Two cranks per reducer swing a pair of discs; that makes 40,000 a year. Put z = 0 midway between the discs.

Each disc rides on a caged roller set of 26 bore and 10.8 width, centred at z = ±5.5, with no inner ring. The throws are 1.3, opposite each other. Hardened washers, 1.3 thick, lie at z = ±11, and tapered bearing cones, 17 bore x 12, press on behind them. The 9 mm wide driving gear sits at z = 30 to 39, goes on after the bearings, and must be held both ways. The arm's face is at z = 44.

In a shock the gear brings 25.5 N m and each roller set presses with 25 kN. The normal speed is 600 rpm. Both cranks in a unit must run exactly in step, so the gear must not go on in a wrong position.

Rollers run directly on the throws, so the shaft is forged in 16MnCr5, carburised and ground. It can be one piece: the 26 mm eccentrics are the largest diameter, and every roller set and cone slides on from an end. The shoulders at z = ±11 are ground and set the discs' end float. The journals are 17.01, a light press for the cones.

The gear sits on a ten-tooth spline, 14.75 over the tips, which passes through the 17 mm cone. One tooth, square to the throws, has a flat 6.5 from the axis; a gear with one shallow slot then fits in one position only. Grooves on both sides of the gear take circlips.

A neck of 11.8 lets the spline cutter run out. It is the thinnest section: 16 × 25.5 N m / (π × 11.8³) is 79 MPa in the shock. The shaft ends at z = 43, 1 below the arm.

The part in build123d (millimetres):

```python
"""Crankshaft."""

import math
from build123d import *

OUTPUT_Z = 44
LEAD_IN, SMALL_EDGE, ROOT_R = 0.5, 0.3, 0.4
CONE_PRESS = 0.01
THROW = 1.3
RING_Z = 11  # height of the ground shoulders under the washers
PRESSURE_ANGLE = 20
DEDENDUM, HOB_TIP = 1.25, 0.2  # in modules
GEAR_TOP_Z = OUTPUT_Z - 5
GEAR_W = 9
GEAR_Z = GEAR_TOP_Z - GEAR_W
ECCENTRIC_D, WEB_D, WEB_W = 26, 22, 1.1
JOURNAL_D = 17
CONE_W = 12
WASHER_T = 1.3
CONE_Z = RING_Z + WASHER_T
JOURNAL_END_Z = CONE_Z + CONE_W
CRANK_TOP_Z = OUTPUT_Z - 1
SPLINE_TEETH, SPLINE_MODULE, SPLINE_D, SPLINE_ROOT_D = 10, 1.25, 14.75, 12  # diameters of JIS D 2001 15 x 10 x 1.25; the shift below makes the teeth 0.23 thicker, so a stock hub does not fit
SPLINE_SHIFT = (SPLINE_ROOT_D / SPLINE_MODULE - SPLINE_TEETH) / 2 + DEDENDUM
MASTER_ANGLE = 90
MASTER_FLAT_R = 6.5
SPLINE_Z, NECK_D, NECK_R = GEAR_Z - 2.5, SPLINE_ROOT_D - 0.2, 1  # the neck lets the shaper cutter run out
GEAR_GROOVE_D = 14.2
GEAR_GROOVE_W = 1.1
CENTRE_SINK_D, CENTRE_ANGLE = 3.4, 60


def polar(radius, angle):
    return radius * math.cos(math.radians(angle)), radius * math.sin(math.radians(angle))


SIDES = (1, -1)
GEAR_GROOVE_ZS = (GEAR_TOP_Z, GEAR_Z - GEAR_GROOVE_W)
FLIP = (180, 0, 0)
DOWN = (Align.CENTER, Align.CENTER, Align.MAX)


def section(*corners):
    """Half section of a round piece through corners (diameter, z); a third value is the corner's radius or, if negative, its chamfer."""
    with BuildSketch(Plane.XZ) as sketch:
        with BuildLine():
            Polyline([(d / 2, z) for d, z, *_ in corners], close=True)
        make_face()
        for d, z, edge in (c for c in corners if len(c) == 3):
            corner = sketch.vertices().sort_by_distance((d / 2, z, 0))[0]
            fillet(corner, edge) if edge > 0 else chamfer(corner, -edge)
    return sketch.sketch


def groove(inner_d, outer_d, z, width):
    return section((inner_d, z), (outer_d, z), (outer_d, z + width), (inner_d, z + width))


def centre_hole():
    with BuildPart() as hole:
        Cone(0, CENTRE_SINK_D / 2, CENTRE_SINK_D / 2 / math.tan(math.radians(CENTRE_ANGLE / 2)), align=DOWN)
    return hole.part


def flank(module, teeth, shift, thinning, low_d, high_d, count=6):
    """Points (radius, angle from the tooth's middle) up an involute flank."""
    pressure = math.radians(PRESSURE_ANGLE)
    base_r = module * teeth / 2 * math.cos(pressure)
    half = (math.pi / 2 + 2 * shift * math.tan(pressure) - thinning / module) / teeth + math.tan(pressure) - pressure
    radii = [(low_d + (high_d - low_d) * k / (count - 1)) / 2 for k in range(count)]
    rolls = [math.acos(min(base_r / r, 1)) for r in radii]
    return [(r, math.degrees(half - math.tan(roll) + roll)) for r, roll in zip(radii, rolls)]


def root_fillet(module, teeth, shift, thinning):
    """Points (radius, angle from the gap's middle) that the hob's rounded tip leaves, from the root circle up to the involute."""
    pressure, pitch_r, tip_r = math.radians(PRESSURE_ANGLE), module * teeth / 2, HOB_TIP * module
    under = (DEDENDUM - shift) * module - tip_r
    aside = math.pi * module / 4 - (DEDENDUM * module - tip_r) * math.tan(pressure) - tip_r / math.cos(pressure) + thinning / 2
    points = []
    for normal in map(math.radians, (90, 65, 45, 30, PRESSURE_ANGLE)):
        along = under / math.tan(normal)
        x, y = along + tip_r * math.cos(normal), pitch_r - under - tip_r * math.sin(normal)
        points.append((math.hypot(x, y), math.degrees(math.atan2(x, y) - (along - aside) / pitch_r)))
    return points


def between_flanks(*curves):
    """The face between a flank, given as curves of (radius, angle), and its mirror image about the x axis."""
    with BuildSketch() as sketch:
        with BuildLine():
            for side in SIDES:
                for curve in curves:
                    Spline([polar(r, side * angle) for r, angle in curve])
            for r, angle in (curves[0][0], curves[-1][-1]):
                ThreePointArc(polar(r, -angle), (r, 0), polar(r, angle))
        make_face()
    return sketch.sketch


def tooth_gap(module, teeth, shift, thinning, tip_d):
    """A gap on +x, shaped to the form that a hob would leave, open a little past the tips."""
    root = root_fillet(module, teeth, shift, thinning)
    involute = flank(module, teeth, shift, thinning, 2 * root[-1][0], tip_d + 0.2)
    return between_flanks(root, [root[-1], *((r, 180 / teeth - angle) for r, angle in involute[1:])])


def eccentric(side):
    near, far = side * WEB_W / 2, side * RING_Z
    with BuildPart() as cam:
        revolve(section((0, near), (ECCENTRIC_D, near), (ECCENTRIC_D, far, -SMALL_EDGE), (0, far)), Axis.Z)
    return cam.part


journal = JOURNAL_D + CONE_PRESS
with BuildPart() as crank:
    revolve(section(
        (0, -JOURNAL_END_Z), (journal, -JOURNAL_END_Z, -LEAD_IN), (journal, -RING_Z, ROOT_R), (WEB_D, -RING_Z),
        (WEB_D, RING_Z), (journal, RING_Z, ROOT_R), (journal, JOURNAL_END_Z, -LEAD_IN), (NECK_D, JOURNAL_END_Z, NECK_R), (NECK_D, SPLINE_Z),
        (SPLINE_D, SPLINE_Z), (SPLINE_D, CRANK_TOP_Z, -SMALL_EDGE), (0, CRANK_TOP_Z)), Axis.Z)
    for side in SIDES:  # eccentrics, in line with a gap of the spline
        with Locations((side * THROW, 0, 0)):
            add(eccentric(side))
    for z in GEAR_GROOVE_ZS:
        revolve(groove(GEAR_GROOVE_D, JOURNAL_D, z, GEAR_GROOVE_W), Axis.Z, mode=Mode.SUBTRACT)
    with BuildSketch(Plane.XY.offset(SPLINE_Z)):
        with PolarLocations(0, SPLINE_TEETH):
            add(tooth_gap(SPLINE_MODULE, SPLINE_TEETH, SPLINE_SHIFT, 0, SPLINE_D))
        with PolarLocations(MASTER_FLAT_R, 1, MASTER_ANGLE):  # the master tooth's flat
            Rectangle(SPLINE_MODULE, SPLINE_D / 2, align=(Align.MIN, Align.CENTER))
    extrude(amount=CRANK_TOP_Z - SPLINE_Z, mode=Mode.SUBTRACT)
    with Locations((0, 0, CRANK_TOP_Z), Location((0, 0, -JOURNAL_END_Z), FLIP)):
        add(centre_hole(), mode=Mode.SUBTRACT)

result = crank.part
```
